- Seals the flat cover of a small gear room in a robot's wrist, which holds lubricant and swings through every position.
- Datum: the first gear axis, with x toward the second.
- Housing face, milled: bounded by an arc of R74 at x = 0 and one of R57 at x = 118, joined by tangents. The cover has the same outline and is 8 mm thick.
- Room opening: R52 at x = 0 and R36 at x = 116, joined by tangents.
- Eight M6 screws pass through at (0, ±63), (−54.6, ±31.5), (70, ±54) and (146, ±36).
- No pressure beyond the lubricant's own head. IP54 outside.
- 300 a year.

Lubricant on one side and workshop dirt on the other call for NBR. Both faces are milled or flat plate, so 1 mm of rubber is enough to fill them, and a thin sheet gives way less under the screws than a thick one.

I use the whole land. The outside follows the housing and the window follows the room, which leaves a band about 22 mm wide at both ends. The eight holes are 6.6 mm for M6, and at least 7 mm of rubber remains between any hole and an edge, so no hole opens a leak path.

At 300 a year a cutting die is not needed. The outline, window and holes are laser cut from sheet in one go, and the piece is flat and the same from both sides.

The model, in build123d:

```python
"""Cover gasket."""

from math import acos, atan2, cos, degrees, hypot, radians, sin, tan
from typing import NamedTuple
from build123d import *

PITCH = {3: 0.5, 4: 0.7, 5: 0.8, 6: 1, 8: 1.25, 10: 1.5, 12: 1.75, 16: 2}
CLEARANCE = {3: 3.4, 4: 4.5, 5: 5.5, 6: 6.6, 8: 9, 10: 11, 12: 13.5, 16: 17.5}
COUNTERBORE = {4: 8, 5: 10, 6: 11, 8: 15, 10: 18, 12: 20, 16: 26}
KEYS = {5: (5, 3, 2.3), 6: (6, 3.5, 2.8), 10: (8, 5, 3.3)}  # DIN 6885 by width: height, depth in the shaft, depth in the hub
LOW_KEYS = {10: (6, 3.7, 2.4)}  # DIN 6885 part 3, for hollow shafts
SLIP = 0.04
EASY = 0.12
SEAT = 0.011
SLIDE, END_PLAY = 0.015, 0.5  # a floating bearing: the play of its outer ring (H7), and the room along its seat
RAMP = 20  # in degrees, the lead-in that opens a seal's lip
LEAD_IN = 0.5
X, Y, Z = Vector(1, 0, 0), Vector(0, 1, 0), Vector(0, 0, 1)


def on(at, z, x=None):
    """The place at a point, with its z along a direction."""
    z = Vector(z)
    return Location(Plane(origin=at, z_dir=z, x_dir=x or (Y if abs(z.X) > 0.9 else X)))


def polar(r, angle, centre=(0, 0)):
    return centre[0] + r * cos(radians(angle)), centre[1] + r * sin(radians(angle))


def ring(r, count, start=0.0):
    return tuple(polar(r, start + k * 360 / count) for k in range(count))


class Holes(NamedTuple):
    """Like holes in one face, whose z points out of the metal."""
    face: Location
    spots: tuple
    d: float
    depth: float
    kind: str = "drill"  # drill, tap, ream or bore
    through: bool = False
    counterbore: tuple = ()  # diameter, depth
    fine: float = 0  # pitch of a thread that is not coarse
    point: int = 140  # the drill's
    sink: float = 0  # width of the 90 degree countersink that breaks an open mouth

    @property
    def pitch(self):
        return self.fine or PITCH.get(self.d, 0)

    def seen_from(self, place):
        return self._replace(face=place.inverse() * self.face)

    def places(self, z=0.0):
        return [self.face * Pos(x, y, z) for x, y in self.spots]

    def threads(self):
        return [{"male": False, "d": self.d, "pitch": self.pitch, "from": list(a.position), "to": list(b.position)} for a, b in zip(self.places(), self.places(-self.depth))]


class Bolts(NamedTuple):
    """Like screws through one joint face, whose z points to their heads."""
    face: Location
    spots: tuple
    d: int
    length: int
    grip: float
    sunk: float = 0  # depth of the counterbore
    wall: float = 0  # thickness of the tapped wall, where the thread goes through

    def clear(self):
        top = self.grip + self.sunk
        return Holes(self.face * Pos(0, 0, top), self.spots, CLEARANCE[self.d], top, "drill", True, (COUNTERBORE[self.d], self.sunk) if self.sunk else ())

    def tapped(self):
        return Holes(self.face, self.spots, self.d, self.wall or round(self.length - self.grip + 2 * PITCH[self.d]), "tap", bool(self.wall))

    def seats(self):
        return [self.face * Pos(x, y, self.grip) for x, y in self.spots]

    def moved(self, place):
        return self._replace(face=place * self.face)


class Clip(NamedTuple):
    """A circlip in a bore or on a shaft, standing on z = 0."""
    series: str
    d: int
    groove: float
    rim: int  # diameter of its free edge
    t: float
    width: float  # of the groove

    @property
    def inside(self):
        return self.groove > self.d


class Turned(NamedTuple):
    """A stepped round piece from z = 0: (diameter, z where the step ends) outside and inside; a bore of 0 is solid."""
    outside: tuple
    inside: tuple = ()
    edge: float = LEAD_IN
    ramps: tuple = ()  # heights of the outer steps that a seal's lip climbs

    @property
    def length(self):
        return self.outside[-1][1]

    def line(self, inner=False):
        """(radius, z) along the outside or the bore, with a lead-in on each edge."""
        steps, way, points = (self.inside or ((0, self.length),), -1, []) if inner else (self.outside, 1, [])
        for k, (d, end) in enumerate(steps):
            for z, other, inward in ((steps[k - 1][1] if k else 0, k - 1, 1), (end, k + 1, -1)):
                drop = way * (d - steps[other][0]) / 2 if 0 <= other < len(steps) else self.edge + 1
                edge = [(d / 2 - way * self.edge, z), (d / 2, z + inward * self.edge)] if d > 11 * inner and drop > self.edge else [(d / 2, z)]
                if z in self.ramps and not inner and drop > 0:
                    edge = [(steps[other][0] / 2, z), (d / 2, z + inward * drop / tan(radians(RAMP)))]
                points += edge[::inward]
        return points

    def profile(self):
        return self.line() + self.line(True)[::-1]


class Gear(NamedTuple):
    """Spur teeth of 20 degrees between two heights."""
    module: float
    teeth: int
    z0: float
    z1: float
    backlash: float = 0.1

    @property
    def tip(self):
        return self.module * (self.teeth + 2)


class Spline(NamedTuple):
    """Involute spline teeth on a shaft's end, and the neck beside them in which the hob runs out."""
    module: float
    teeth: int
    length: int
    neck: int

    @property
    def tip(self):
        return self.module * (self.teeth + 2)

    @property
    def bore(self):
        return self.module * (self.teeth - 2)

    def on_end(self, blank, end):
        """The teeth at the lower (-1) or upper (1) end of a blank, and the neck's diameter and heights."""
        z0, neck = (0, self.length) if end < 0 else (blank.length - self.length, blank.length - self.length - self.neck)
        return Gear(self.module, self.teeth, z0, z0 + self.length, SLIP), (self.bore - self.module, neck, neck + self.neck)


class Keyway(NamedTuple):
    """A parallel key on a diameter, toward +x, between two heights."""
    d: float
    width: int
    z0: float
    z1: float
    low: bool = False

    @property
    def sizes(self):
        return (LOW_KEYS if self.low else KEYS)[self.width]

    @property
    def name(self):
        return f"Key {self.width}x{self.sizes[0]}x{self.z1 - self.z0}"

    @property
    def floor(self):
        return round(self.d) / 2 - self.sizes[1]

    @property
    def roof(self):
        return round(self.d) / 2 + self.sizes[2]

    def seat(self):
        return on((self.floor, 0, (self.z0 + self.z1) / 2), X, Z)


SHOULDER_X = 300
SHOULDER_Z = 645
ARM_LENGTH = 1385
ELBOW_OFFSET = 200
FOREARM_LENGTH = 1410
ARM_LEAN, ELBOW_DROP = -16, 25  # axis 2 from upright; axis 3 from the right angle
FLOOR = Location()
ARM = Pos(SHOULDER_X, 0, SHOULDER_Z) * Rot(0, ARM_LEAN, 0)  # on axis 2, z along the lower arm
FORE = ARM * Pos(0, 0, ARM_LENGTH) * Rot(0, ELBOW_DROP, 0) * Pos(0, 0, ELBOW_OFFSET)  # above axis 3, x along axis 4
WRIST = FORE * Pos(FOREARM_LENGTH, 0, 0)  # where axes 4, 5 and 6 meet


class Motor(NamedTuple):
    """A housed servomotor: flange on z = 0, shaft toward +z."""
    name: str
    frame: int
    flange: int
    spigot: float
    circle: int
    screw: int
    shaft: int
    reach: int
    key: int
    end_screw: int
    body: int
    cap: int
    rotor: tuple  # diameter, length
    kg: float

    def bolts(self, place, length, wall=0):
        return Bolts(place * Rot(180, 0, 0), ring(self.circle / 2, 4, 45), self.screw, length, self.flange, 0, wall)

    def end_hole(self):
        return Holes(Pos(0, 0, self.reach), ((0, 0),), self.end_screw, 20, "tap")

    def keyway(self):
        return Keyway(self.shaft, self.key, 12, min(self.reach - 8, round(1.7 * self.shaft)))

    def socket(self, k):
        """Where the power (0) or the encoder (1) lead leaves."""
        return self.frame / 2 + 26, (k - 0.5) * 0.3 * self.frame, -self.body + (22, -self.cap / 2)[k]


HEAVY = Motor("AC servomotor 180 frame 400 V 8.4 kW 40 N m, 4000 rpm at most, brake 24 V 60 N m, PTC thermal protector, multi-turn absolute encoder", 180, 16, 114.3, 200, 12, 32, 58, 10, 8, 225, 50, (104, 145), 33)
PINION_GAP, PINION_WEB = {1: 6, 2: 6, 3: 6, 4: 8, 5: 8, 6: 8}, {1: 8, 2: 10, 3: 10, 4: 10, 5: 10, 6: 6}  # from the motor's flange; under the draw screw's head
SPLINE = {4: Spline(1, 64, 30, 12), 5: Spline(1, 36, 30, 12), 6: Spline(0.5, 26, 25, 8)}  # at both ends of each drive tube, greased


class Reducer(NamedTuple):
    """A cycloidal reducer: the carrier's face on z = 0, the case behind it."""
    name: str
    ratio: float
    kg: tuple  # case, carrier, input gear, one main bearing, one input bearing
    length: int
    gap: int  # the carrier stands so far out of the case
    nose: int  # diameter of the case ahead of its flange
    flange: tuple  # diameter, depth of its front, depth of its back
    pilot: int
    race: int  # outside of the main bearings
    carrier: int
    input_z: int
    input: Turned
    bore: int  # through the carrier
    case_bolts: tuple  # spots, thread, length, counterbore
    dowel: tuple


def socket_input(length):
    """The input gear that is keyed on a motor's shaft, and drawn against its end by a screw."""
    socket = HEAVY.reach - PINION_GAP[2]
    return Turned(((50, length),), ((HEAVY.shaft, socket), (CLEARANCE[HEAVY.end_screw], socket + PINION_WEB[2]), (COUNTERBORE[HEAVY.end_screw], length)))


REDUCER = {
    1: Reducer("hollow cycloidal reducer size 320C, 35.61:1, 3136 N m, main bearings 20600 N m", 35.61, (22, 49, 5, 1.9), 110, 16, 444, (444, 16, 55), 370, 350, 320, -131,
               Turned(((150 - SLIP, 7), (184, 19), (150, 60), (156, 66), (150, 110)), ((128, 110),)), 124, (ring(204, 16, 11.25), 12, 50, 13), polar(135, 0)),
    2: Reducer("cycloidal reducer size 700N, 203.52:1, 7000 N m, main bearings 15000 N m", 203.52, (21, 73, 2, 3), 170, 10, 332, (395, 50, 80), 353, 316, 284, -192,
               socket_input(140), 0, (ring(186, 24, 7.5), 12, 35, 13), polar(90, 0)),
    3: Reducer("cycloidal reducer size 500N, 159:1, 4900 N m, main bearings 11000 N m", 159, (11, 41, 1.4, 1.7), 135, 10, 284, (326, 30, 55), 284, 268, 240, -152,
               socket_input(108), 0, (ring(152.5, 20, 9), 12, 45, 0), polar(85, 90)),
    4: Reducer("hollow cycloidal reducer size 100C, 36.75:1, 980 N m, main bearings 2450 N m", 36.75, (6.5, 11, 1.5, 0.55), 102, 7, 216, (262, 42, 86), 224, 204, 188, -162,
               Turned(((SPLINE[4].tip, 42), (70, 58), (64, 100), (70, 106), (64, 146)), ((48, 139), (52 - SEAT, 146)), ramps=(42,)), 54, (ring(120, 16, 11.25), 8, 45, 12), polar(82, 0)),
    5: Reducer("cycloidal reducer size 80N, 81:1, 784 N m, main bearings 1660 N m, input shaft on two 6008", 81, (3, 5.1, 0.7, 0.25, 0.19), 72, 4, 160, (196, 28, 50), 160, 148, 134, -90,
               Turned(((35 + SEAT, 38), (40, 55), (46, 65), (40, 80))), 32, (ring(89, 12, 15), 8, 35, 0), polar(30, 0)),  # an anvil in the bore backs the input while its mitre gear is pressed on
    6: Reducer("cycloidal reducer size 42N, 81:1, 412 N m, main bearings 1660 N m, input shaft on two 6203", 81, (2, 3.8, 0.14, 0.14, 0.065), 57, 5, 140, (176, 29, 37), 132, 122, 110, -79,
               Turned(((15 + SEAT, 20), (17, 36), (23, 60), (17, 72))), 16, (ring(80, 16, 11.25), 6, 20, 0), polar(45, 0)),  # its bore takes an anvil too
}
REDUCER_KEY = {5: Keyway(35, 10, 14, 36, True), 6: Keyway(15, 5, 2, 18)}
BASE_SEAT_Z, HUB_SEAT_Y, HEAD_SEAT_Y, WRIST_SEAT_X, CHEEK_SEAT_Y, FLANGE_SEAT_X = 256, -165, -216, -258, -120, 211
CASE = {1: on((0, 0, BASE_SEAT_Z), -Z), 2: on((SHOULDER_X, HUB_SEAT_Y, SHOULDER_Z), -Y), 3: on((0, HEAD_SEAT_Y, -ELBOW_OFFSET), -Y),
        4: on((FOREARM_LENGTH + WRIST_SEAT_X, 0, 0), X), 5: on((0, CHEEK_SEAT_Y, 0), -Y), 6: on((FLANGE_SEAT_X, 0, 0), X)}
CASE_FRAME = {1: FLOOR, 2: FLOOR, 3: FORE, 4: FORE, 5: WRIST, 6: WRIST}
GEAR_4_X, GEAR_5_X, GEAR_6_X = 100, 72, 42  # along the forearm
GEAR_4 = Gear(2, 72, 0, 22)
GEAR_6 = Gear(2, 25, 0, 16)


def centres(a, b):
    return a.module * (a.teeth + b.teeth) / 2


GEAR_SHAFT_4 = Turned(((GEAR_4.tip, 22), (76, 34), (70 + SEAT, 114), (SPLINE[4].tip, 156)), ((68 - SEAT, 15), (48, 138 - END_PLAY), (52 + SLIDE, 156)), ramps=(114,))
GEAR_6_BLANK = Turned(((GEAR_6.tip, 16), (28, 28), (23, 30)), ((28, 4), (15, 30)))
ELBOW_SHAFT = Turned(((15 + SEAT, 39), (17, 244), (15 + SEAT, 262), (SPLINE[6].tip, 295)), (), 0.3, (262,))
WRIST_TUBE_X = -465
WRIST_SHAFT_X = -500
WRIST_SHAFT = Turned(((SPLINE[6].tip, 33), (15 + SEAT, 49), (17, 457), (15 + SEAT, 484)), (), 0.3, (33,))
CROSS_Y, WRIST_GEAR_Y, WRIST_TEETH = 16, 72, Gear(2, 29, 12, 26)
WRIST_GEAR = Turned(((23, 3), (28, 12), (WRIST_TEETH.tip, 26)), ((15, 26),))
IDLER_X = centres(WRIST_TEETH, WRIST_TEETH)
CROSS_X = 2 * IDLER_X
IDLER_TEETH = Gear(2, 29, 2, 16)
SHAFT_KEYS = {"Elbow shaft": [Keyway(15, 5, 8, 24)], "Wrist tube": [Keyway(35, 10, 399, 421, True)], "Wrist shaft": [Keyway(15, 5, 466, 482)], "Cross shaft": [Keyway(15, 5, 2, 18), Keyway(15, 5, 62, 78)]}
SHIM = 1  # a pack of DIN 988 shims behind each mitre gear, chosen from 0.2 to 1.8 in steps of 0.05 to put its apex on the mate's axis


class Mitre(NamedTuple):
    """A catalogue mitre gear: apex at the origin, hub toward +z."""
    module: float
    teeth: int
    face: int
    bore: int
    key: Keyway
    hub: int
    boss: int
    back: int  # mounting distance

    @property
    def shoulder(self):
        """From the apex to the face that backs its shims."""
        return self.back + SHIM


BIG_MITRE = Mitre(2.5, 25, 10, 35, Keyway(35, 10, 43, 67, True), 52, 45, 67)  # keyed in the hub only, so that a rim of 5 stays under the teeth
SMALL_MITRE = Mitre(2, 20, 9, 15, Keyway(15, 5, 0, 35), 26, 21, 35)
EYE_BEARING = "GE40UK-2RS"
BEARINGS = {"6002": (15, 32, 9), "6201": (12, 32, 10), "6203": (17, 40, 12), "6802": (15, 24, 5), "6902": (15, 28, 7), "6008": (40, 68, 15), "6808": (40, 52, 7),
            "6814": (70, 90, 10), "6908": (40, 62, 12), "6914": (70, 100, 16), EYE_BEARING: (40, 62, 28)}
CLIPS = {"Circlip": Clip("DIN 472", 32, 33.7, 27, 1.2, 1.3), "Nose circlip": Clip("DIN 471", 70, 67, 80, 2.5, 2.65), "Trunnion circlip": Clip("DIN 471", 70, 67, 80, 2.5, 2.65),
         "Idler circlip": Clip("DIN 471", 12, 11.5, 16, 1, 1.1), "Shaft 5 circlip": Clip("light series SW", 40, 38.5, 43, 1.5, 1.6), "Shaft 6 circlip": Clip("light series SW", 15, 14.4, 17.5, 1.2, 1.3)}
NOSE_SPACER = Turned(((100 - EASY, 30),), ((88, 30),))
SHAFT_CLIPS = {  # each ring on a shaft: its name, the height of the face that it bears on, and the way that it stands from there
    "Gear shaft 4": [("Nose circlip", GEAR_SHAFT_4.outside[1][1] + 2 * BEARINGS["6914"][2] + NOSE_SPACER.length, 1)],
    "Gear shaft 5": [("Shaft 5 circlip", GEAR_4_X + GEAR_SHAFT_4.inside[1][1] + END_PLAY + BEARINGS["6808"][2] - GEAR_5_X, 1)],
    "Elbow shaft": [("Shaft 6 circlip", GEAR_6_BLANK.inside[0][1], -1), ("Shaft 6 circlip", ELBOW_SHAFT.outside[1][1] + BEARINGS["6802"][2], 1)],
    "Wrist shaft": [("Shaft 6 circlip", WRIST_SHAFT.outside[1][1] - BEARINGS["6802"][2], -1)],
    "Cross shaft": [("Shaft 6 circlip", WRIST_GEAR_Y + WRIST_GEAR.length - CROSS_Y, 1)]}
PRONG_Y = (50, 102)
PRONG = [(0, 0, 74), (CROSS_X + 2, 0, 57)]
GEAR_ROOM = [(0, 0, 52), (CROSS_X, 0, 36)]
COVER_T, COVER_GASKET_T = 8, 1
COVER_BOLTS = Bolts(on((0, PRONG_Y[1], 0), Y), (*(polar(63, a) for a in (90, 150, 210, 270)), (70, 54), (70, -54), (146, 36), (146, -36)), 6, 20, COVER_T + COVER_GASKET_T)


def tangents(rounds):
    """The straights of a belt that runs anticlockwise round (x, y, radius); a negative radius is hollow. Each is (start, end, angle of its outward normal)."""
    lines = []
    for (x0, y0, r0), (x1, y1, r1) in zip(rounds, rounds[1:] + rounds[:1]):
        a = degrees(atan2(y1 - y0, x1 - x0) - acos((r0 - r1) / hypot(x1 - x0, y1 - y0)))
        lines.append((polar(r0, a, (x0, y0)), polar(r1, a, (x1, y1)), a))
    return lines


def outline(rounds, place=Location()):
    """The face inside a belt."""
    if len(rounds) == 1:
        return place * Pos(*rounds[0][:2]) * Face(Wire.make_circle(rounds[0][2]))
    lines, edges = tangents(rounds), []
    for (x, y, r), (_, start, a), (end, onward, b) in zip(rounds, lines[-1:] + lines[:-1], lines):
        if r:
            turn = (b - a) % 360 if r > 0 else -((a - b) % 360)
            edges.append(Edge.make_three_point_arc(start, polar(r, a + turn / 2, (x, y)), end))
        edges.append(Edge.make_line(end, onward))
    return place * Face(Wire(edges))


def prism(rounds, place, z0, z1, taper=0.0, mode=Mode.ADD):
    """Extrudes a belt from one height of a place to another, with draft."""
    extrude(outline(rounds, place * Pos(0, 0, z0)), abs(z1 - z0), dir=Plane(place).z_dir * (z1 - z0), taper=taper, mode=mode)


END = on((0, 0, 0), X)  # sketches in y and z; their heights run along x
ALONG_Y = on((0, 0, 0), Y)


def make_flat(rounds, thickness, holes=(), windows=()):
    """A piece cut from sheet: holes are (spots, diameter)."""
    with BuildPart() as piece:
        prism(rounds, FLOOR, 0, thickness)
        for window in windows:
            prism(window, FLOOR, 0, thickness, mode=Mode.SUBTRACT)
        for spots, d in holes:
            with Locations(*spots):
                Cylinder(d / 2, 3 * thickness, mode=Mode.SUBTRACT)
    return piece.part


COVER_GASKET = (PRONG, COVER_GASKET_T, [(COVER_BOLTS.spots, CLEARANCE[6])], [GEAR_ROOM])


def turned_by(place, angle):
    return place * Rot(0, 0, angle)


def meshed(angle, gear, mate, way):
    """The turn of a mate that lies that way from a gear, so that their teeth mesh."""
    return way + 180 + 180 / mate.teeth - (angle - way) * gear.teeth / mate.teeth


def mitred(angle, gear):
    return 180 / gear.teeth - angle


def along_forearm(x):
    return FORE * END * Pos(0, 0, x)


def along_wrist(x):
    return WRIST * END * Pos(0, 0, x)


UNIT = {n: CASE_FRAME[n] * CASE[n] for n in REDUCER}
CROSS_TURN = 180 + mitred(0, SMALL_MITRE)
IDLER_TURN = meshed(CROSS_TURN, WRIST_TEETH, IDLER_TEETH, 0)
FRONT_TURN = meshed(IDLER_TURN, IDLER_TEETH, WRIST_TEETH, 0)
CROSS = [WRIST * turned_by(ALONG_Y, CROSS_TURN), WRIST * turned_by(ALONG_Y * Pos(CROSS_X, 0, 0), FRONT_TURN)]
MITRE_5 = WRIST * turned_by(on((0, 0, 0), -Y, -X), mitred(180, BIG_MITRE))
MITRE_6 = WRIST * turned_by(on((CROSS_X, 0, 0), X, Y), mitred(FRONT_TURN, SMALL_MITRE))
INPUT = {1: UNIT[1], 2: turned_by(UNIT[2], 90), 3: turned_by(UNIT[3], 180), 4: UNIT[4], 5: MITRE_5 * Pos(0, 0, -CHEEK_SEAT_Y), 6: MITRE_6 * Pos(0, 0, FLANGE_SEAT_X - CROSS_X)}
SHAFT_AT = {"Gear shaft 4": [along_forearm(GEAR_4_X)], "Gear shaft 5": [along_forearm(GEAR_5_X)], "Elbow shaft": [along_forearm(GEAR_6_X)], "Wrist tube": [along_wrist(WRIST_TUBE_X)],
            "Wrist shaft": [along_wrist(WRIST_SHAFT_X)], "Cross shaft": [p * Pos(0, 0, CROSS_Y) for p in CROSS]}
SHAFT_BODIES = {"Gear shaft 4": ["shaft 4"], "Gear shaft 5": ["shaft 5"], "Elbow shaft": ["shaft 6"], "Wrist tube": ["shaft 5"], "Wrist shaft": ["shaft 6"], "Cross shaft": ["cross shaft 1", "cross shaft 2"]}
PARALLEL_KEYS, SHAFT_RINGS = {}, {}  # name: for each copy its place, shaft and body
for shaft, places in SHAFT_AT.items():
    for k, place in enumerate(places):
        for key in SHAFT_KEYS.get(shaft, ()):
            PARALLEL_KEYS.setdefault(key.name, []).append((place * key.seat(), f"{shaft}-{k + 1}", SHAFT_BODIES[shaft][k]))
        for name, z, side in SHAFT_CLIPS.get(shaft, ()):
            SHAFT_RINGS.setdefault(name, []).append((place * Pos(0, 0, z - CLIPS[name].t * (side < 0)), f"{shaft}-{k + 1}", SHAFT_BODIES[shaft][k]))
for n, key in REDUCER_KEY.items():
    PARALLEL_KEYS[key.name].append((INPUT[n] * Pos(0, 0, REDUCER[n].input_z) * key.seat(), f"Reducer {n} input gear-1", f"input {n}"))

result = make_flat(*COVER_GASKET)
```
